A rear corner of a toy car doubles as the robot's shoulder, and this is its outer shell and front half. The datum is the axis on which the arm lifts, running front to back: x outward, y backward, z up. On that axis lie a link's eye, 5 mm thick, centred on y 0 and made for a 5.0 mm pin, and a wheel 19 mm across with its outer face at y −15. The wheel has a 4.7 mm bore and is kept by a shouldered 2 mm screw. The shoulder's rear half meets this one at y 0, with screws from behind on the axis and at x 14.4, z 7.4. Between the halves turns the upper arm's upright stud at x 10.6: neck 7.2 mm across from z −4.3 to −2.1, cap 9.4 across and 2 thick. A thumb may press on top with 12 N. Yearly number: 100,000.

The wheel, the pivot and the screws lie along one direction, so I mould the piece that way, in ABS, drawn forward. The wheel's stub, the arch and the 5 mm pivot pin share the axis, and the wheel hides the pivot.

The pin runs on 0.9 mm past the link's eye to locate the rear half, whose screw then seats on its end. The link's eye keeps 0.1 mm of play on each side. The stub is 4.5 mm across for a free wheel, and the arch clears the tyre by 0.8 mm at its narrowest.

Inside stands half of the arm's socket, with a flat 0.07 mm into the stud's neck for friction. A second boss at the outer screw enters the rear half by 0.8 mm and keeps the two in line.

The skin is 1.4 mm thick. A thumb on top would bend it, so a rib at x 14.4 props it on the corner that takes the screw. Some 60% of the skin is the most that keeps sink marks off the outside, so the rib is 0.6 mm thick at y 0, and its draft brings it to 0.8 mm at the front. A rib of 1.2 mm would grow to about 1.4 mm there, as thick as the skin. The thin one is about 8 mm long, so 12 N press on it with less than 3 MPa.

CAD program (CadQuery, mm):

```python
"""Pod left."""

import math
import cadquery as cq

WALL = 1.4
DRAFT = 1.0
CORE_DRAFT = 0.6  # bosses, ribs and bores
SIDE_PLAY = 0.1  # each side of an eye, when its pivot's screw is seated
REGISTER = 0.8
RELIEF = 0.35  # depth of windows, lamps and door seams
SEAM = 0.45
LEAD = 0.3  # lead-in chamfer of pegs and sockets
SNUG = 0.05
LIGHT_NIP = 0.07  # the socket's flat presses this far into the stud's neck
SHORT = 6.0
PILOT_D = 1.5  # at the mouth
BOSS_D = 4.2
STEP_L = 1.5
STEP_PILOT_D = 1.6
WHEEL_W = 6.0
COLLAR_D = 5.9
STUB_D = 4.5
HUB_RECESS = 1.7
END_PLAY = 0.15  # each way
ARCH_D = 20.6
SCREW_SINK = HUB_RECESS - END_PLAY  # the underside of the screw's head, below the wheel's face
LINK_T = 7.0
LINK_EYE_T = 5.0
FOLD_PIN_D = 5.0
POD_WHEEL_Y = -15.0
POD_BACK = 10.2
POD_SKIN = [
    (-5, (12, 16.4), (0, 16, 3), (-6, 13, 2), (-8, 6, 2), (-8.4, -10)),
    (1, (12, 18.4), (-1, 17.8, 3), (-8, 15, 2), (-10, 8, 2), (-10.4, -10)),
    (5, (12, 18.6), (-1, 18, 3), (-9, 15.4, 2), (-11, 8, 2), (-11.2, -10)),
    (11, (12, 16), (-2, 15.6, 3), (-9.4, 14, 2), (-11.4, 7, 2), (-11.2, -10)),
    (19, (12, 15.5), (-2, 15, 3), (-8.2, 13.6, 2), (-10.6, 7, 2), (-10, -10)),
    (27, (12, 13.7), (-1, 13.3, 3), (-6.6, 12.4, 1.6), (-8.8, 6, 2), (-8.4, -10)),
    (37, (12, 11.2), (0, 10.8, 3), (-4.4, 10.2, 1.4), (-6.2, 5, 2), (-6, -10))]
SKIN_STEPS = 12  # steps between the sections that shape each span of the skin
POD_OUTLINE = [(-3.4, 22), (-3.4, 15), (0, 12.8), (4.5, 9), (9, -4.2), (13.6, -4.2), (15.1, -2.5), (17.6, 2.4, 1), (35, 0.9, 0.5), (35, 22)]
POD_FLARE = [(-13.6, 23), (-12.8, 28.2), (-9.4, 32.4), (-5, 33.4), (11, 33.8)]
POD_CORING = [(12, -1.4, 0.6), (14.3, -1.4, 0.6), (16.1, 2.6, 0.5), (16.1, 4.6, 0.5), (12, 4.9, 0.5), (11.8, 9.8, 0.5), (8.4, 10.1, 0.5), (8.2, 8.6, 0.5), (10.4, 5.2, 4), (11.7, 2, 4)]
POD_RIB = 0.6  # props the pod's skin on the corner that takes the block's screw; thin at y 0, as its draft thickens it toward the front
POD_SEAM = [(8, 5.2), (13.8, 8.6), (22, 8.4), (28.4, 8.9), (32, 10.2)]
POD_QUARTER = [(19.4, 0), (24.3, 4.8, 4), (33.2, 5.2, 0.8), (33.2, 0)]
POD_LAMP = [(16.4, 12.6, 0.3), (18, 9.9, 0.4), (25, 9.6, 0.5), (27.8, 10.8, 0.3), (25.6, 12, 1)]
BLOCK_OUTLINE = [(-5.6, -5.6, 5.5), (2.8, -5.6, 4), (4.6, -4.3, 0.6), (13.9, -4.3, 1), (15.5, -2.5, 1), (18.2, 3.5, 3), (18.2, 11, 2), (2.6, 12.4, 2), (-5.6, 3.4, 5)]
BLOCK_MOUTH = [(-9, -9), (4.4, -9), (5.5, 0, 2), (5.3, 9, 1), (4.4, 15), (-9, 15)]  # where the link swings
BLOCK_WEB = [(1.6, -3), (3.6, -4.9), (5.2, -4), (6.6, -4), (6.6, -2.6), (3.2, -1)]  # ties the arm's socket to the pivot's boss
BLOCK_SCREW = (14.4, 7.4)
SWIVEL_X = 10.6
SWIVEL_D, SWIVEL_CAP_D, SWIVEL_Z, SWIVEL_L, SWIVEL_CAP_L = 7.2, 9.4, -4.3, 2.2, 2.0
SWIVEL_COLLAR_D = 12.2


def spot(axis, h, u, v):
    """The point at h along the axis; (u, v) are the other two coordinates in the order x, y, z."""
    return cq.Vector(*{"x": (h, u, v), "y": (u, h, v), "z": (u, v, h)}[axis])


def fitted(corners):
    """The corners (u, v, radius), with radii small enough to leave room for each other."""
    points = [cq.Vector(c[0], c[1], 0) for c in corners]
    radii = [c[2] if len(c) > 2 else 0 for c in corners]
    count = len(points)
    ways = [points[(k + 1) % count] - points[k] for k in range(count)]
    reach = [r * math.tan(ways[k - 1].getAngle(ways[k]) / 2) for k, r in enumerate(radii)]
    share = [min(1, (w.Length - 0.1) / (reach[k] + reach[(k + 1) % count] + 1e-9)) for k, w in enumerate(ways)]
    return [(c[0], c[1], r * min(share[k - 1], share[k])) for k, (c, r) in enumerate(zip(corners, radii))]


def outline(axis, h, corners):
    """A wire across the axis: a polygon whose corners (u, v, radius) are rounded."""
    corners = fitted(corners)
    points = [spot(axis, h, *c[:2]) for c in corners]
    count = len(points)
    ways = [(points[(k + 1) % count] - points[k]).normalized() for k in range(count)]
    reach = [c[2] * math.tan(ways[k - 1].getAngle(ways[k]) / 2) for k, c in enumerate(corners)]
    edges = []
    for k, p in enumerate(points):
        into, out, following = ways[k - 1], ways[k], (k + 1) % count
        if reach[k]:
            edges.append(cq.Edge.makeTangentArc(p - into * reach[k], into, p + out * reach[k]))
        edges.append(cq.Edge.makeLine(p + out * reach[k], points[following] - out * reach[following]))
    return cq.Wire.assembleEdges(edges)


def inset(corners, by, least=0.3):
    """The polygon moved inward by one distance, or by one for each side; least is the smallest radius left."""
    count = len(corners)
    by = by if isinstance(by, list) else [by] * count
    sides = list(zip(corners, corners[1:] + corners[:1]))
    hand = math.copysign(1, sum(a[0] * b[1] - b[0] * a[1] for a, b in sides))
    normals = [cq.Vector(a[1] - b[1], b[0] - a[0], 0).normalized() * hand for a, b in sides]
    moved = []
    for k, c in enumerate(corners):
        before, after = normals[k - 1], normals[k]
        bend = before.cross(after).z
        shift = (before + after) * ((by[k - 1] + by[k]) / 2 / (1 + before.dot(after)))
        shift = shift + (after - before) * ((by[k] - by[k - 1]) / 2 / max(1 - before.dot(after), 0.3))
        radius = max(c[2] - math.copysign(by[k], bend * hand), least) if len(c) > 2 and c[2] else 0
        moved.append((c[0] + shift.x, c[1] + shift.y, radius))
    return moved


def box(u0, u1, v0, v1, radius=0):
    return [(u0, v0, radius), (u1, v0, radius), (u1, v1, radius), (u0, v1, radius)]


def strip(path, width=SEAM):
    """The outline of a narrow groove along a path."""
    points = [cq.Vector(u, v, 0) for u, v in path]
    ways = [(b - a).normalized() for a, b in zip(points, points[1:])]
    ways = [ways[0], *ways]
    sides = [(a + b).cross(cq.Vector(0, 0, width / 2)) * (1 / (1 + a.dot(b))) for a, b in zip(ways, ways[1:] + ways[-1:])]
    there = [(p + s).toTuple()[:2] for p, s in zip(points, sides)]
    back = [(p - s).toTuple()[:2] for p, s in zip(points[::-1], sides[::-1])]
    return there + back


def pad(axis, corners, start, end, draft=DRAFT):
    """Extrudes an outline from start to end; it narrows by the draft."""
    base = outline(axis, start, corners)
    if not draft:
        return cq.Workplane(obj=cq.Solid.extrudeLinear(base, [], spot(axis, end - start, 0, 0)))
    narrow = inset(fitted(corners), abs(end - start) * math.tan(math.radians(draft)), 0)
    return cq.Workplane(obj=cq.Solid.makeLoft([base, outline(axis, end, narrow)], True))


def tapered(axis, corners, start, end, drafts):
    """A pad with a draft of its own on each side."""
    narrow = inset(corners, [abs(end - start) * math.tan(math.radians(d)) for d in drafts])
    return cq.Workplane(obj=cq.Solid.makeLoft([outline(axis, start, corners), outline(axis, end, narrow)], True))


def turned(axis, at, steps):
    """Revolves the steps (h, diameter) about the axis through at."""
    profile = [(0, steps[0][0]), *[(d / 2, h) for h, d in steps], (0, steps[-1][0])]
    aside = spot(axis, 0, math.cos(0.4), math.sin(0.4))
    plane = cq.Plane(spot(axis, 0, *at), aside, aside.cross(spot(axis, 1, 0, 0)))
    return cq.Workplane(plane).polyline(profile).close().revolve(360, (0, 0, 0), (0, 1, 0))


def post(axis, at, start, end, d, draft=CORE_DRAFT, lead=0):
    """A round boss of diameter d at start, which narrows by the draft; lead chamfers its end."""
    tip = d - 2 * abs(end - start) * math.tan(math.radians(draft))
    ending = [(end - math.copysign(lead, end - start), tip), (end, tip - 2 * lead)] if lead else [(end, tip)]
    return turned(axis, at, [(start, d), *ending])


def bore(axis, at, start, end, d, draft=0, lead=0):
    """The tool for a hole from its mouth at start; lead chamfers the mouth."""
    way = math.copysign(1, end - start)
    mouth = [(start - way * 0.05, d + 2 * lead + 0.1), (start + way * lead, d)] if lead else [(start, d)]
    return turned(axis, at, [*mouth, (end, d - 2 * abs(end - start) * math.tan(math.radians(draft)))])


def pilot(axis, at, mouth, way, depth):
    return bore(axis, at, mouth, mouth + way * depth, PILOT_D, CORE_DRAFT, LEAD)


def pivot(body, axis, at, root, end, d, depth):
    """Adds a pin, d across at the middle of its eye. The far cheek is screwed down tight on its end."""
    pin = post(axis, at, root, end, d + 2 * abs(root) * math.tan(math.radians(0.5)), 0.5, LEAD)
    return body.union(pin).cut(pilot(axis, at, end, math.copysign(1, root - end), depth))


def neck_socket(at, foot, top, d, cap_d, cap_l):
    """The socket of a headed stud along z. A flat in each half presses on the stud's neck."""
    return (
        post("z", at, foot, top, d + SNUG, 0)
        .intersect(pad("z", box(at[0] - d, at[0] + d, LIGHT_NIP - d / 2, d / 2 - LIGHT_NIP), foot, top, 0))
        .union(turned("z", at, [(foot - 1, d + 2 * LEAD), (foot, d + 2 * LEAD), (foot + LEAD + 0.2, d - 0.4), (top - LEAD - 0.2, d - 0.4), (top, d + 2 * LEAD), (top, cap_d + 0.3), (top + cap_l + 0.3, cap_d + 0.3)]))
    )


def step_pilot(axis, at, mouth, way):
    """The pilot of a shouldered screw."""
    return bore(axis, at, mouth, mouth + way * (SHORT - STEP_L + 0.7), STEP_PILOT_D, 0.5, 0.15)


def axle_stub(body, axis, at, root, face):
    """Adds the stub of a wheel whose outer face lies at face. The screw's shoulder seats on its end, so the wheel stays free."""
    way = math.copysign(1, face - root)
    shoulder, end = (face - way * h for h in (WHEEL_W + END_PLAY, SCREW_SINK + STEP_L))
    stub = turned(axis, at, [(root, COLLAR_D), (shoulder, COLLAR_D - 0.1), (shoulder, STUB_D), (end - way * LEAD, STUB_D - 0.05), (end, STUB_D - 0.05 - 2 * LEAD)])
    return body.union(stub).cut(step_pilot(axis, at, end, -way))


def eased(rows):
    """Bezier control rows along a skin, three to a span, on curves through the given rows that never overshoot them."""
    flat = [[r[0], *(n for c in r[1:] for n in (*c, 0)[:3])] for r in rows]
    rates = [[(v - u) / (b[0] - a[0]) for u, v in zip(a, b)] for a, b in zip(flat, flat[1:])]
    inner = [[2 * p * q / (p + q) if p * q > 0 else 0 for p, q in zip(a, b)] for a, b in zip(rates, rates[1:])]
    ends = [[1.4 * r - 0.4 * s for r, s in zip(rates[k], inner[k])] for k in (0, -1)]
    slopes, controls = [ends[0], *inner, ends[1]], [flat[0]]
    for a, b, p, q in zip(flat, flat[1:], slopes, slopes[1:]):
        third = (b[0] - a[0]) / 3
        controls += [[u + third * s for u, s in zip(a, p)], [v - third * s for v, s in zip(b, q)], b]
    return [(r[0], [tuple(r[j:j + 3]) for j in range(1, len(r), 3)]) for r in controls]


def square_corner(corners):
    return [*corners, (corners[0][0], corners[-1][1], 0)]


def section(rows, t):
    """The closed section of a skin at the fraction t of a span, from the span's four control rows."""
    weights = ((1 - t) ** 3, 3 * t * (1 - t) ** 2, 3 * t ** 2 * (1 - t), t ** 3)
    edges = []
    for patch in zip(*rows):
        points = [sum((p * w for p, w in zip(column, weights)), cq.Vector(0, 0, 0)) for column in zip(*patch)]
        edges.append(cq.Edge.makeBezier(points))
    return cq.Wire.assembleEdges(edges)


def pod_skin(depth=0.0):
    """The pod's body, lofted through the rows of its skin, depth below its surface."""
    stations = [(h, square_corner(corners)) for h, corners in eased(POD_SKIN)]
    controls = []
    for k, (h, corners) in enumerate(stations):
        (h0, before), (h1, after) = stations[max(k - 1, 0)], stations[min(k + 1, len(stations) - 1)]
        count, depths = len(corners), []
        for i in range(count):
            j = (i + 1) % count
            side = cq.Vector(corners[j][0] - corners[i][0], corners[j][1] - corners[i][1], 0).normalized()
            drift = cq.Vector(*(after[i][n] + after[j][n] - before[i][n] - before[j][n] for n in (0, 1)), 0) * (1 / (2 * (h1 - h0)))
            depths.append(depth * math.hypot(1, side.cross(drift).z))
        points = [spot("x", h, *c[:2]) for c in inset(corners, depths)]
        ways = [points[(i + 1) % count] - points[i] for i in range(count)]
        blends = [min(c[2], 0.45 * ways[i - 1].Length, 0.45 * ways[i].Length) for i, c in enumerate(corners)]
        curves = []
        for i, p in enumerate(points):
            into, out, j = ways[i - 1].normalized(), ways[i].normalized(), (i + 1) % count
            if blends[i]:
                curves.append([p - into * blends[i], p, p + out * blends[i]])
            curves.append([p + out * blends[i], points[j] - out * blends[j]])
        controls.append(curves)
    spans = []
    for k in range(0, len(controls) - 1, 3):
        sections = [section(controls[k:k + 4], n / SKIN_STEPS) for n in range(SKIN_STEPS + 1)]
        spans.append(cq.Workplane(obj=cq.Solid.makeLoft(sections)))
    faces = [f for span in spans for f in span.faces("not(<X or >X)").vals()]
    faces += spans[0].faces("<X").vals() + spans[-1].faces(">X").vals()
    return cq.Workplane(obj=cq.Solid.makeSolid(cq.Shell.makeShell(faces)))


def relief(axis, shapes, start, end):
    """What is sunk into the pod's skin for windows, lamps and seams."""
    marks = pad(axis, shapes[0], start, end, 0)
    for corners in shapes[1:]:
        marks = marks.union(pad(axis, corners, start, end, 0))
    return (
        marks
        .cut(pod_skin(RELIEF))
        .cut(turned("y", (0, 0), [(y + RELIEF * 0.8, d - RELIEF) for y, d in POD_FLARE]))
    )


def block_hollow(block, way, depth):
    """Hollows one half of the shoulder block, with its half of the upper arm's socket."""
    collar = (
        turned("z", (SWIVEL_X, 0), [(SWIVEL_Z + 0.15, SWIVEL_COLLAR_D - 0.8), (SWIVEL_Z + 0.6, SWIVEL_COLLAR_D), (0.2, SWIVEL_COLLAR_D), (1.4, SWIVEL_COLLAR_D - 1)])
        .intersect(pad("y", box(SWIVEL_X + 1, 20, -9, 9), 0, way * 8, 0))
    )
    return (
        block
        .union(collar)
        .cut(pad("y", inset(BLOCK_OUTLINE, 1.3), 0, way * depth))
        .cut(pad("y", BLOCK_MOUTH, 0, way * (depth - 0.05)))
        .union(pad("y", box(SWIVEL_X - 5.2, SWIVEL_X + 3.9, SWIVEL_Z + 0.8, SWIVEL_Z + SWIVEL_L + 0.06), way * (depth + 0.2), 0, CORE_DRAFT))
        .union(pad("y", BLOCK_WEB, way * (depth + 0.2), way * (LINK_T / 2 + 0.3), CORE_DRAFT))
        .union(pad("y", box(BLOCK_SCREW[0] - 2.3, 17.5, BLOCK_SCREW[1] - 2.3, 10.8, 0.8), way * (depth + 0.2), 0, CORE_DRAFT))  # corner that takes the screw
        .cut(neck_socket((SWIVEL_X, 0), SWIVEL_Z, SWIVEL_Z + SWIVEL_L - 0.05, SWIVEL_D, SWIVEL_CAP_D, SWIVEL_CAP_L))
    )


def make_pod():
    floor, cheek = POD_WHEEL_Y + WHEEL_W + 0.3, LINK_EYE_T / 2 + SIDE_PLAY
    room = (
        pod_skin(WALL)
        .union(turned("y", (0, 0), [(-9.4, 28.8), (-8.6, 29.8), (-5, 30.6), (11, 31)]))
        .cut(turned("y", (0, 0), [(-16, ARCH_D + 2.8), (floor + 1.3, ARCH_D + 2.4)]))
        .cut(pad("y", box(BLOCK_SCREW[0] - POD_RIB / 2, BLOCK_SCREW[0] + POD_RIB / 2, 10.6, 17), 0, -12, -CORE_DRAFT))  # rib
    )
    ahead = (
        pad("y", box(-10, 25, -10, 20), floor, -16, 0)
        .cut(pod_skin(WALL / 2))
        .cut(turned("y", (0, 0), [(y + WALL / 2, d - WALL / 2) for y, d in POD_FLARE]))
    )
    # rear window
    window = pod_skin(-RELIEF * 0.7).intersect(pad("z", box(23.4, 36, -3.6, 11), 9, 18, 0))
    # boot lid
    lid = pod_skin(-0.6).intersect(pad("z", box(8, 25, -7, 16), 12.5, 17.2, 40))
    block = tapered("y", BLOCK_OUTLINE, 0, -12, [DRAFT] * 4 + [-DRAFT] * 3 + [DRAFT] * 2).cut(ahead)
    block = block_hollow(block, -1, -floor - WALL)
    pod = (
        pod_skin()
        .union(turned("y", (0, 0), POD_FLARE))
        .cut(relief("y", [POD_LAMP, POD_QUARTER, strip(POD_SEAM)], -14, -4))
        .union(window)
        .union(lid)
        .union(pad("y", [(3.2, 17.5), (4.3, 20.6, 0.5), (7.6, 17.3)], POD_BACK + 1, 0.5, 2))  # spoiler
        .intersect(pad("y", POD_OUTLINE, POD_BACK, -15))
        .cut(room)
        .union(block)
        .cut(bore("y", (0, 0), -16, floor, ARCH_D + 0.2, DRAFT))
        .union(post("y", (0, 0), floor + 1, -cheek, FOLD_PIN_D + 2.8))
    )
    pod = pivot(pod, "y", (0, 0), -cheek, cheek + REGISTER, FOLD_PIN_D, 8.4)
    pod = axle_stub(pod, "y", (0, 0), floor + 0.5, POD_WHEEL_Y)
    return (
        pod
        .cut(pad("y", POD_CORING, floor + WALL + 0.1, floor - 0.6))
        .union(post("y", BLOCK_SCREW, -0.2, REGISTER, BOSS_D, lead=0.2))
        .cut(pilot("y", BLOCK_SCREW, REGISTER, -1, 9.4))
    )


result = make_pod()
```
